- A fixed journal that supports the far side of a robot's wrist hinge. The reducer on the near side alone locates the hinge.
- Datum: the seat on the forearm's prong, measured inward along the hinge axis.
- Prong: 33 mm bore, 8 long; four M3 threads on a 41 circle; a recess 51 across and 12 deep round the seat.
- Bearing: thin-section, 30 x 42 x 7, in the wrist, from 10 to 17 inward of the seat. Its ring must not be pinched.
- Three leads of 2 to 3 mm pass through the middle and twist as the wrist tilts 135° either way.
- Load: 650 N across the axis at the bearing.
- It goes in last, from outside, by hand. 300 a year.

If the stub located the hinge as well, it would fight the reducer, so it gets play in the prong. Its pilot is 32.85 in the 33 bore. The bearing centres it first, and then four M3 screws clamp its 49 mm flange. Their friction, about 4 x 330 N, holds twice the 650 N load.

The journal is 29.98, so it slides into the thin ring by hand. It is 0.3 longer than the bearing's width, so the step behind it never presses on the ring.

Turning suits a part that is round throughout. Journal and pilot are cut in one chucking, which keeps them concentric. I use 6061, anodised: at the flange the load gives 650 x 13.5 = 8.8 N m, or 5 MPa in a 30 x 22 tube.

That strength to spare goes into the bore. At 22 mm it leaves the leads room to twist, and its ends are chamfered by 1 mm so that they do not chafe.

CAD program (build123d, mm):

```python
"""Small stub."""

import math
from collections import namedtuple
from build123d import *

PITCH = {2: 0.4, 2.5: 0.45, 3: 0.5, 4: 0.7, 5: 0.8, 6: 1, 8: 1.25, 10: 1.5, 12: 1.75}  # ISO 261 coarse
CLEAR = {2: 2.4, 2.5: 2.9, 3: 3.4, 4: 4.5, 5: 5.5, 6: 6.6, 8: 9, 10: 11}  # ISO 273 medium
LEAD_IN = 0.5  # chamfer at every seat, spigot and shaft end


def polar(radius, angle):
    return radius * math.cos(math.radians(angle)), radius * math.sin(math.radians(angle))


def circle_of(at, pcd, count, start=0):
    """Places on a bolt circle round the z axis of at."""
    return [at * Pos(*polar(pcd / 2, start + 360 * k / count)) for k in range(count)]


def rod(at, d, z0, z1):
    return at * Solid.make_cylinder(d / 2, z1 - z0, Plane.XY.offset(z0))


def cone(at, d0, d1, z0, z1):
    return at * Solid.make_cone(d0 / 2, d1 / 2, z1 - z0, Plane.XY.offset(z0))


def outline(circles, inset=0):
    """Arcs and straights, anticlockwise round circles (x, y, r); r < 0 is a hollow turn."""
    turns = [(Vector(x, y), r - inset) for x, y, r in circles]
    normals = [math.atan2((b - a).Y, (b - a).X) - math.acos((ra - rb) / (b - a).length) for (a, ra), (b, rb) in zip(turns, turns[1:] + turns[:1])]
    edges = []
    for k, (centre, r) in enumerate(turns):
        start, end = normals[k - 1], normals[k]
        sweep = (end - start) % math.tau if r > 0 else -((start - end) % math.tau)
        arc = [centre + Vector(math.cos(t), math.sin(t)) * r for t in (start, start + sweep / 2, end)]
        following, radius = turns[(k + 1) % len(turns)]
        edges += [Edge.make_three_point_arc(*arc), Edge.make_line(arc[2], following + Vector(math.cos(end), math.sin(end)) * radius)]
    return Wire(edges)


def prism(at, circles, z0, z1, inset=0):
    return at * Solid.extrude(Face(Pos(0, 0, z0) * outline(circles, inset)), (0, 0, z1 - z0))


def cut(*solids):
    add(list(solids), mode=Mode.SUBTRACT)


Holes = namedtuple("Holes", "kind d depth places head cored pitch", defaults=(None, 0, None))


def passing(size, wall, places, head=None):
    return Holes("drill", CLEAR[size], wall, places, head)


def drill(table):
    """Cuts a piece's faces, seats and holes."""
    for kind, d, depth, places, head, *_ in table:
        if kind == "flat":
            split(bisect_by=Plane(places[0]), keep=Keep.BOTTOM)
        elif kind == "pocket":
            cut(prism(places[0], d, -depth, 1))
        else:
            cut(*[rod(at, d, -depth - ("through" in kind or kind == "drill"), 1) for at in places])
        if kind == "tap":
            cut(*[rod(at, d - PITCH[d], -depth - 2 * PITCH[d], -depth) for at in places])
        if kind == "seat":
            cut(*[cone(at, d, d + 2 * LEAD_IN, -LEAD_IN, 0) for at in places])
        if head:
            cut(*[rod(at, head[0], -head[1], 3) if head[1] else cone(at, d, head[0] + 0.4, (d - head[0]) / 2, 0.2) for at in places])


def steps(start, *lengths, inside=False, lead=LEAD_IN):
    """A turned contour [(d, z), ...] from steps (d, length) along z, with its edges broken."""
    points, z, way = [], start, -1 if inside else 1
    for k, (d, length) in enumerate(lengths):
        first, last = (j not in range(len(lengths)) or way * (d - lengths[j][0]) > 3 * lead for j in (k - 1, k + 1))
        points += [(d - way * 2 * lead, z), (d, z + lead)] if first else [(d, z)]
        z += length
        points += [(d, z - lead), (d - way * 2 * lead, z)] if last else [(d, z)]
    return points


def turned(outside, inside=()):
    """Revolves the section between two contours about z."""
    back = inside[::-1] if inside else [(0, outside[-1][1]), (0, outside[0][1])]
    with BuildSketch(Plane.XZ) as section:
        Polygon(*[(d / 2, z) for d, z in [*outside, *back]], align=None)
    revolve(section.sketch, axis=Axis.Z)


Support = namedtuple("Support", "bore od width pilot flange flange_t pcd size way")
SMALL_SUPPORT = Support(30, 42, 7, 33, 49, 3, 41, 3, 22)
STUB_REACH = 10  # from a stub's flange to its bearing
JOURNAL_PLAY = 0.02
STUB_PLAY, STUB_FLOAT = 0.15, 0.3  # the bearing centres its stub before the screws are tightened, and the reducer alone locates the link


def stub_contours(s):
    """The flange bears on z = 0."""
    low = -STUB_REACH - s.width
    return steps(low, (s.bore - JOURNAL_PLAY, s.width + STUB_FLOAT), (s.pilot - STUB_PLAY, STUB_REACH - STUB_FLOAT), (s.flange, s.flange_t)), steps(low, (s.way, s.flange_t - low), inside=True, lead=1)


def stub_holes(s):
    return [passing(s.size, s.flange_t, circle_of(Pos(0, 0, s.flange_t), s.pcd, 4, 45))]


s = SMALL_SUPPORT

with BuildPart() as stub:
    turned(*stub_contours(s))
    drill(stub_holes(s))

result = stub.part
```
